Needed: the inner support of a pivot pin that carries part of a 3 t robot on its swinging axle frame. Two per robot, 200 a year.

All positions are from the pin's axis.
- Pin: 20 mm, level and crosswise. Its outer end sits in a 15 mm frame rail; 67.5 mm must stay free between rail and support for the swinging boss.
- Above: the underside of a 10 mm steel deck, at 215 mm.
- Ahead: the face of an upright steel web, at 105 mm, reaching from the axis up to the deck. Cables pass through it between 174 and 206 mm up, and their grommet needs 15 mm in front of the web.
- Behind: the axle frame's 100 mm square cross tube, its face 40 mm from the axis, from 90 mm below it to 10 mm above. It swings about the pin, 6° either way.
- Load with shocks: 12 kN upward, 4 kN fore and aft, 2 kN sideways.
- Wet floor, paint.

The load comes in at the pin and has two places to go, the deck and the web, so I use a plate that reaches both. It is 10 mm S355, laser cut and welded along its top and front edges.

Hung from the deck alone, it would bend under the sideways push: 2 kN x 215 mm = 430 Nm on a 117 mm wide, 10 mm thick root is 220 MPa. The front edge, welded from 20 mm above the axis upward, takes that moment out close to the pin.

Round the pin the plate reaches 32 mm back and 32 mm down, with 30 mm corner radii, and its front slopes up to the web. That leaves the cross tube over 7 mm of air through its whole swing. The pin presses on it with 12,000 / (20 x 10) = 60 MPa. The upper front corner is cut back 20 mm from the web, starting 158 mm up, which leaves the cables and their grommet free.

The 20.25 mm hole is drilled in line with the rail's after welding. Drilled before, the two would no longer line up once the welds had pulled.

The part in FreeCAD (millimetres):

```python
"""Pivot lug. Holds the inner end of a pivot pin. It is welded to the deck and to the upright web ahead of it, and cut back at that web's cable way.

The origin lies on the pin's axis; x runs ahead, y up and z through the plate. The constants give heights from the floor, and x from the robot's middle."""

import math
import FreeCAD as App
import Part
from FreeCAD import Vector

DECK_Z = (415, 425)
WEB_T = 10
MID_CROSS_X = 355
CABLE_WAY = (230, 390, 230, 32)  # middle y and z, length, height
PIVOT_X, PIVOT_Z, PIVOT_D, PIVOT_LUG_R = 240, 200, 20, 32


def outline(corners):
    """The face inside a closed path through corners (x, y); a corner (x, y, r) is rounded."""
    points, edges, ends = [Vector(c[0], c[1], 0) for c in corners], [], []
    for k, (p, c) in enumerate(zip(points, corners)):
        if len(c) < 3:
            ends.append((p, None, p))
            continue
        a, b = (points[k - 1] - p).normalize(), (points[(k + 1) % len(points)] - p).normalize()
        half = math.acos(a.dot(b)) / 2
        ends.append((p + a * (c[2] / math.tan(half)), p + (a + b).normalize() * (c[2] / math.sin(half) - c[2]), p + b * (c[2] / math.tan(half))))
    for k, (start, middle, end) in enumerate(ends):
        if middle is not None:
            edges.append(Part.Arc(start, middle, end).toShape())
        following = ends[(k + 1) % len(ends)][0]
        if (end - following).Length > 1e-6:
            edges.append(Part.LineSegment(end, following).toShape())
    return Part.Face(Part.Wire(edges))


r, front, top = PIVOT_LUG_R, MID_CROSS_X - WEB_T - PIVOT_X, DECK_Z[0] - PIVOT_Z
notch = CABLE_WAY[1] - CABLE_WAY[3] - PIVOT_Z
lug = outline([(front, 20), (r, -r, 30), (-r, -r, 30), (-r, top), (front - 20, top), (front - 20, notch, 8), (front, notch)]).extrude(Vector(0, 0, WEB_T))
hole = Part.makeCylinder((PIVOT_D + 0.25) / 2, WEB_T + 2, Vector(0, 0, -1))

result = lug.cut(hole)
Part.show(result)
```
